- Job: back up the glued seam round the bow of a two-piece ASA hull, and align the halves.
- Datum: foot of the stem, keel, seam plane.
- Each half has a rebate 5.2 mm deep from the seam, its wall 2.5 mm inside the skin.
- Skin outline: level keel, stem leaning 8.5° aft, deck 240 up at the bow and rising 1.1° aft, corners of 10 mm radius.
- A bulkhead's front face stands at 555 aft and is glued to this part. A socket projects 4.5 mm forward from it, between 128 and 143 up.
- Keep clear: cross tubes of 20 mm near 340 aft and 28 mm near 480, both 190 up, and a foam block from 230 to 430 aft, between 13 and 133 up.
- Load: up to 120 N on the keel seam from a 20 mm wide bar.
- Damp, 0 to 35 °C. 24 a year.

The seam runs round three sides, and the bulkhead closes the fourth. I make the frame one closed ring, so it keeps its shape while the glue sets and its aft upright gives the bulkhead a face to bond to.

It is cut on a router from 10 mm ABS, which bonds with the same adhesive as ASA. A 6 mm cutter makes the notch's corners of 3 mm radius. A laser would melt and char ABS this thick, and its fumes are poisonous. Two rebates give 10.4 mm, so 0.2 mm is left on each side. The outer edge lies 2.65 mm inside the skin: 2.5 mm of rim and a 0.15 mm glue line.

The bars are 10 mm deep. Under the stand's bar that is 120 / (20 x 10) = 0.6 MPa. The open middle passes the tubes and the foam. A notch 20 mm high and 5.5 mm deep in the upright clears the socket and leaves 4.5 mm of the bar.

CAD program (FreeCAD, mm):

```python
"""Bow frame, seen from the side: x runs aft from the foot of the stem, y up from the keel, and the seam plane lies at z = 5."""

import math
import FreeCAD as App
import Part
from FreeCAD import Vector

LENGTH = 1200
DECK_BOW, SHEER = 240, 1.1  # the deck's height at the bow, and its rise aft in degrees
STEM_RAKE, TRANSOM_RAKE, STEM_FOOT = 8.5, 3, -2
EDGE_R = 10
BOND = 0.15
RIM_WALL = 2.5
SEAT = RIM_WALL + BOND
BULKHEAD_T = 3
BAY_FROM = 558
FRAME_T, FRAME_DEPTH = 10, 10  # frames behind the seam
TRAY_Z = 130
TRAY_TAB_L = 7
TRAY_TAB_H = 10


def tan(degrees):
    return math.tan(math.radians(degrees))


def deck(y):
    return DECK_BOW + y * tan(SHEER)


def profile(inset):
    """Corners of the side view, inset all round: forefoot, heel of the transom, its top, stemhead."""
    def stem(z):
        return STEM_FOOT + z * tan(STEM_RAKE) + inset / math.cos(math.radians(STEM_RAKE))

    def transom(z):
        return LENGTH - (deck(LENGTH) - z) * tan(TRANSOM_RAKE) - inset

    head, tail = deck(stem(DECK_BOW)) - inset, deck(LENGTH) - inset
    return [(stem(inset), inset), (transom(inset), inset), (transom(tail), deck(transom(tail)) - inset), (stem(head), deck(stem(head)) - inset)]


def block(inset, end):
    foot, _, _, head = profile(inset)
    corners = [Vector(x, y, 0) for x, y in (foot, (end, inset), (end, deck(end) - inset), head)]
    return Part.Face(Part.makePolygon(corners + corners[:1])).extrude(Vector(0, 0, FRAME_T))


def upright_edges(shape):
    return [e for e in shape.Edges if e.BoundBox.ZLength > FRAME_T / 2]


aft, deep = BAY_FROM - BULKHEAD_T, SEAT + FRAME_DEPTH

outer = block(SEAT, aft)
outer = outer.makeFillet(EDGE_R - SEAT, [e for e in upright_edges(outer) if e.CenterOfMass.x < aft / 2])

inner = block(deep, aft - FRAME_DEPTH)
inner = inner.makeFillet(6, upright_edges(inner))

tab_l, tab_h = 2 * (TRAY_TAB_L + 1.5), 2 * TRAY_TAB_H
notch = Part.makeBox(tab_l, tab_h, FRAME_T, Vector(BAY_FROM - tab_l / 2, TRAY_Z + TRAY_TAB_H / 2 - tab_h / 2, 0))
notch = notch.makeFillet(3, upright_edges(notch))

result = outer.cut(inner).cut(notch)
Part.show(result)
```
